- Seals and holds a servo's lead where it passes the case wall. Heights in mm above the case's lower joint.
- Lead: three 1.3 mm wires side by side, touching and joined by thin webs; middle at 1.8. It is threaded through before it is soldered to the board.
- Wall: 1.2 thick, with a notch open at the joint, 6.4 wide there, flanks leaning in by 10°, top at 3.15 with 0.8 corner radii.
- The notch is closed from below by a seal ring whose top lies at 0.46; the grommet stands on it.
- Just inside the ring stands the bottom cover's rim, 0.8 thick. Under the grommet its top also lies at 0.46, over a width of 8.0; beside that it lies at 1.2.
- Inside, a circuit board lies with its top at 0.2.
- Outside, the lead is tugged and bent, in dust, splashes and some oil.
- It is pushed up into the notch by hand, together with the board.
- One per servo, 30,000 a year.

Rubber hardly shrinks in volume when squeezed, so a plug that filled the notch would push the cover open. The neck is therefore 0.3 mm smaller than the notch at flanks and top. Only a narrow bead, 0.3 mm wide and 0.15 mm proud of the notch's edge, is squeezed, and it spreads into the free room beside it.

A flange on each side of the wall, 7.8 mm wide and 1.0 mm thick, takes tugs and pushes on the lead. The inner one starts at the seal's height, so it clears the board.

The wires pass through three 1.2 mm holes joined by 0.5 mm slits, which grip the 1.3 mm wires and close round their webs. Outside, a 2.2 mm nose spreads the bend.

Nitrile resists grease and oil. The part is compression moulded round a blade that forms the ribbon's way.

The part in CadQuery (millimetres):

```python
"""Lead grommet. Its own z runs out along the lead from the wall's inner face; y is up from the lead's middle."""

from math import radians, tan
import cadquery as cq

WALL = 1.2
BASE_Z = 2.8  # the case's lower joint; this and the other heights named _Z are above the case's underside
SEAL_GROOVE_H = 0.46
WIRE_D = 1.3
LEAD_Z = 4.6
NOTCH_W, NOTCH_Z, NOTCH_R, NOTCH_FLANK = 6.4, 5.95, 0.8, 10
NECK_PLAY, NECK_END_PLAY, BEAD_GRIP, BEAD_W, BEAD_AT = 0.3, 0.1, 0.15, 0.3, 0.2  # the neck fills 88% of what the wires leave of the notch
GROMMET_W, GROMMET_FLANGE_T, GROMMET_R, INNER_FLANGE_Z, OUTER_FLANGE_Z = 7.8, 1.0, 0.7, 7.0, 6.0
WIRE_GRIP_D, WIRE_WEB = 1.2, 0.5
NOSE_W, NOSE_H, NOSE_L, NOSE_TAPER = 5.8, 2.7, 2.2, 1


def level(z):
    return cq.Workplane("XY", origin=(0, 0, z))


def notch_outline(foot, grow=0.0):
    """The grommet's notch about the lead's middle, from the height foot up, and larger by grow at its flanks and top."""
    slope = tan(radians(NOTCH_FLANK))
    low = NOTCH_W / 2 + grow - (foot - BASE_Z) * slope
    high = low - (NOTCH_Z + grow - foot) * slope
    bottom, top = foot - LEAD_Z, NOTCH_Z + grow - LEAD_Z
    return (
        cq.Sketch()
        .polygon([(-low, bottom), (low, bottom), (high, top), (-high, top), (-low, bottom)])
        .vertices(">Y")
        .fillet(NOTCH_R + grow)
        .reset()
    )


def ribbon_way():
    """Grips and seals the three wires, which are joined by webs."""
    return (
        cq.Sketch()
        .rect(2 * WIRE_D, WIRE_WEB)
        .rarray(WIRE_D, 1, 3, 1)
        .circle(WIRE_GRIP_D / 2)
        .reset()
        .clean()
    )


foot, inside, outside = BASE_Z + SEAL_GROOVE_H, -NECK_END_PLAY, WALL + NECK_END_PLAY

# the neck stands on the case seal and is smaller than the notch; only its bead is squeezed, and spreads into that room
grommet = level(inside).placeSketch(notch_outline(foot, -NECK_PLAY)).extrude(outside - inside)
grommet = grommet.union(level(BEAD_AT).placeSketch(notch_outline(foot, BEAD_GRIP)).extrude(BEAD_W))

# a flange on each side of the wall
for start, low, high in ((inside - GROMMET_FLANGE_T, foot, INNER_FLANGE_Z), (outside, BASE_Z, OUTER_FLANGE_Z)):
    flange = (
        level(start)
        .center(0, low - LEAD_Z)
        .box(GROMMET_W, high - low, GROMMET_FLANGE_T, centered=(True, False, False))
        .edges("|Z")
        .fillet(GROMMET_R)
    )
    grommet = grommet.union(flange)

# strain relief
nose = cq.Sketch().rect(NOSE_W, NOSE_H).vertices().fillet(WIRE_D).reset()
grommet = grommet.union(
    level(outside + GROMMET_FLANGE_T).placeSketch(nose).extrude(NOSE_L, taper=NOSE_TAPER)
)
grommet = grommet.cut(
    level(inside - GROMMET_FLANGE_T)
    .placeSketch(ribbon_way())
    .extrude(2 * GROMMET_FLANGE_T + outside - inside + NOSE_L)
)

result = grommet
```
